Fuses and controllers in a robot's cabinet are reached through an opening in a 12 mm plastic side panel; this door closes it flush and comes off without tools. From the opening's lower front corner, measured rearward and up, its corners lie at 0/0, 188/0, 601/201, 601/455 and 0/455 mm, with 10 mm radii. Steel posts stand against the panel's inner face, covering 83 to 121 mm and 580 to 618 mm rearward. Below the opening's front end the panel has a finger hollow 10 mm deep, along the first 200 mm of the edge. Foam tape 1.5 mm thick will seal the door's edge against overspray. The door is opened daily by hand. Twenty right-hand doors a year.

The steel posts behind the opening make magnets the simplest catch: no hinge, no lock, nothing outside. The door is routed from 12 mm ABS plate, the panel's own thickness, so it lies flush outside and touches the posts inside.

Its outline is the opening's, drawn in by 1 mm all round. The 1.5 mm foam is squeezed into that gap and seals it, except along the finger hollow.

Four pockets, 15.1 mm across and 5 deep, take magnets flush with the inner face. Two lie over the front post, 54 and 414 mm up, and two over the rear post, at 234 and 414 mm, so each end of the door is held at two heights.

To open it, a hand pulls a loop of 25 mm nylon webbing, which comes out through the panel's hollow under the door's lower edge. A 120 mm wide relief is cut there from behind, up to 22 mm above the opening's edge, and leaves a 3 mm lip, behind which the loop passes. The lip alone would give no sure hold: the hollow is only 10 mm deep, so 10 - 3 = 7 mm stays open between the lip and the hollow's floor, and a finger is about 15 mm thick. The loop hangs 40 mm out through this gap. Two 4 x 10 mm screws for plastic hold both its ends, one on the other, to the inner face, in 3.2 mm holes 8 mm deep, 35 mm above the opening's edge and 43 and 55 mm rearward, clear of the front post. With webbing 1.5 mm thick, 10 - 2 x 1.5 = 7 mm of each screw is in the door. From outside only the loop shows.

The model, in CadQuery:

```python
"""Right door, in its place on the robot: x points forward, z up from the floor.

The opening's lower front corner is at x = 380, z = 596, and the door's outer face at y = -325.
"""

import cadquery as cq

BODY_Y = 325
COVER_T = 2.28
PANEL_T = 12
BACK_X = -240
DOOR = ((-221, 1051), (380, 1051), (380, 596), (192, 596), (-221, 797))
DOOR_R, DOOR_GAP = 10, 1
DOOR_LIP = 3
FINGER_ROOM = ((245, 365), (580, 618))
TUBE = 38.1
ARM_X = 278
POST_X = (ARM_X, BACK_X + COVER_T + TUBE / 2)
MAGNETS = ((POST_X[0], 650), (POST_X[0], 1010), (-208, 830), (-208, 1010))
MAGNET_T = 5
MAGNET_SEAT = 15.1
LOOP_SCREWS = ((337, 631), (325, 631))  # they hold the webbing pull loop, which hangs out under the lip
LOOP_HOLE, LOOP_DEPTH = 3.2, 8


def side_plane(depth=0):
    """The outer face of the right side, in x and z."""
    return cq.Workplane("XZ", origin=(0, depth - BODY_Y, 0))


def drilled(places, d, depth):
    """Holes into the back of the panel, towards the outer face."""
    return side_plane(PANEL_T).pushPoints(places).circle(d / 2).extrude(depth)


(x0, x1), (z0, z1) = FINGER_ROOM
finger_room = (
    side_plane(DOOR_LIP)
    .moveTo((x0 + x1) / 2, (z0 + z1) / 2)
    .rect(x1 - x0, z1 - z0)
    .extrude(-PANEL_T)
    .edges("|Y")
    .fillet(8)
)

door = (
    side_plane()
    .polyline(DOOR)
    .close()
    .offset2D(-DOOR_GAP, "intersection")
    .extrude(-PANEL_T)
    .edges("|Y")
    .fillet(DOOR_R - DOOR_GAP)
    .cut(drilled(MAGNETS, MAGNET_SEAT, MAGNET_T))
    .cut(drilled(LOOP_SCREWS, LOOP_HOLE, LOOP_DEPTH))
    .cut(finger_room)
)

result = door
```
